Each side of a spraying drone carries a 16 kg battery that is lifted in and out by hand, and 400 bays are needed a year. Datum is the frame beam's outer face (x = 0, outward) and the level on which the pack stands (z = 0); y runs along the beam. The pack reaches from x = 8 to 168 and y = ±155, with its centre of mass near x = 88. The beam offers M5 threads at y = ±120 and ±144, z = 192 and 232.

Two guide rails, 158 mm either side of the middle at x = 54, take M4 screws at z = 50, 130 and 220; an M10 latch passes through at z = 192. A connector 70 mm wide crosses above z = 242. Main leads behind the beam's face, up to z = 268, must be kept from the pack; the tank begins at z = 270. A 16 mm tube ends in the back at z = 80. Manoeuvres reach 1.7 g, and it must drain.

Three sides and a floor round a box can all come from one blank. I cut it by laser from 3 mm 5052-H32, which bends well, with 4 mm inside radii, and anodise it.

The back hangs on eight screws. At 1.7 g the pack weighs 267 N, 88 mm out, which makes 23.5 N m. Over the 40 mm between the screw rows that is about 590 N, shared by the four upper ones.

Cheeks and floor are only 68 mm deep. The pack's centre of mass is 20 mm beyond the floor's edge, so the rails, not the floor, stop it from tipping. The floor's ends turn up as tabs and bolt to the cheeks, which closes the corners without welding.

The back rises to z = 268 to cover the main leads, with a 76 mm wide notch for the connector. Windows in the back take out weight, and the slot in the floor also lets water out.

CAD program (build123d, mm):

```python
"""Battery bay."""

from functools import cache
from build123d import *

ARM_Z = 732
BEAM_W = 40
BEAM_H = 60
SIDE_X = 180
BEAM_TOP = ARM_Z + BEAM_H / 2
CROSS_TIES = (600, 370)
KEEPER_Z = CROSS_TIES[0]
KEEPER_D = 16
PACK_Z = 520
RAIL_X = 254
RAIL_SCREWS = (570, 650, 740)
LATCH_Z = 712
BAY_T, BAY_BEND, BAY_HALF, BAY_FLANGE, BAY_TOP = 3, 4, 158, 68, 788
BAY_RELIEF, BAY_INSET, BAY_NOTCH, BAY_SCREWS = 7, 10, 38, ((-144, -120, 120, 144), (712, 752))
TAB_W, TAB_H, TAB_GAP, TAB_BOLT = 28, 28, 0.2, 18  # the floor's ends are bent up and bolted to the cheeks
BAY_WINDOWS, FLOOR_WINDOW = [(78, 100, 120, 150, 20), (58, 212, 88, 44, 12)], (32, 200, 12)  # y, z, width, height and corner in the back
CLEAR = {3: 3.4, 4: 4.5, 5: 5.5, 6: 6.6, 8: 8.5}
X = Vector(1, 0, 0)
Y = Vector(0, 1, 0)


def block(x, y, z, mode=Mode.ADD):
    """A box between two values on each axis."""
    with Locations((sum(x) / 2, sum(y) / 2, sum(z) / 2)):
        Box(abs(x[1] - x[0]), abs(y[1] - y[0]), abs(z[1] - z[0]), mode=mode)


def rod(at, along, d, length, mode=Mode.ADD):
    with Locations(Plane(at, z_dir=along)):
        Cylinder(d / 2, length, align=(Align.CENTER, Align.CENTER, Align.MIN), mode=mode)


def hole(at, along, d, depth):
    rod(at, along, d, depth, Mode.SUBTRACT)


def outline(points, plane=Plane.XY):
    """A face through (x, y) or (x, y, corner radius)."""
    with BuildSketch() as sketch:
        make_face(Wire.make_polygon([p[:2] for p in points]).edges())
        for x, y, radius in (p for p in points if len(p) == 3):
            fillet(sketch.vertices().sort_by_distance((x, y, 0))[0], radius)
    face = sketch.sketch.face()
    return plane * (face if face.normal_at().Z > 0 else -face)


def prism(points, start, end, plane=Plane.XY, mode=Mode.ADD):
    extrude(outline(points, plane.offset(start)), end - start, dir=plane.z_dir, mode=mode)


def both_sides(points):
    return [*points, *[(-p[0], *p[1:]) for p in reversed(points) if p[0]]]


def rectangle(w, h, r=0):
    return [(x * w / 2, y * h / 2, *([r] if r else [])) for x, y in ((1, 1), (-1, 1), (-1, -1), (1, -1))]


@cache
def make_battery_bay():
    """x = 0 lies on the beam, z = 0 is the floor that the pack stands on. The back rises past the main leads to the tank's shoulder, and keeps the pack off them."""
    t, r, top, half, tab = BAY_T, BAY_BEND, BAY_TOP - PACK_Z, BAY_HALF, BAY_HALF + BAY_T + TAB_GAP
    with BuildPart() as bay:
        prism([(BAY_FLANGE, half + t), (0, half + t, r + t), (0, -half - t, r + t), (BAY_FLANGE, -half - t), (BAY_FLANGE, -half), (t, -half, r), (t, half, r), (BAY_FLANGE, half)], BAY_RELIEF, top)
        prism([(0, BAY_RELIEF), (0, -t, r + t), (BAY_FLANGE, -t), (BAY_FLANGE, 0), (t, 0, r), (t, BAY_RELIEF)], BAY_INSET - half, half - BAY_INSET, Plane.XZ)
        prism(both_sides([(tab + t, TAB_H), (tab + t, -t, r + t)]) + both_sides([(tab, TAB_H), (tab, 0, r)])[::-1], BAY_FLANGE - TAB_W, BAY_FLANGE, Plane.YZ)
        block((0, t), (-BAY_NOTCH, BAY_NOTCH), (BEAM_TOP - 1 - PACK_Z, top), Mode.SUBTRACT)
        for middle, height, *size in both_sides(BAY_WINDOWS):
            prism([(middle + y, height + z, c) for y, z, c in rectangle(*size)], 0, t, Plane.YZ, Mode.SUBTRACT)
        prism([(x + (BAY_FLANGE + t) / 2, y, c) for x, y, c in rectangle(*FLOOR_WINDOW)], -t, 0, mode=Mode.SUBTRACT)
        hole((0, 0, KEEPER_Z - PACK_Z), X, KEEPER_D + 0.4, t)
        for y in BAY_SCREWS[0]:
            for z in BAY_SCREWS[1]:
                hole((0, y, z - PACK_Z), X, CLEAR[5], t)
        for z, d in [*[(z - PACK_Z, 5) for z in RAIL_SCREWS], (LATCH_Z - PACK_Z, 11), (TAB_BOLT, CLEAR[5])]:
            hole((RAIL_X - SIDE_X - BEAM_W / 2, -2 * half, z), Y, d, 4 * half)
    return bay.part


result = make_battery_bay()
```
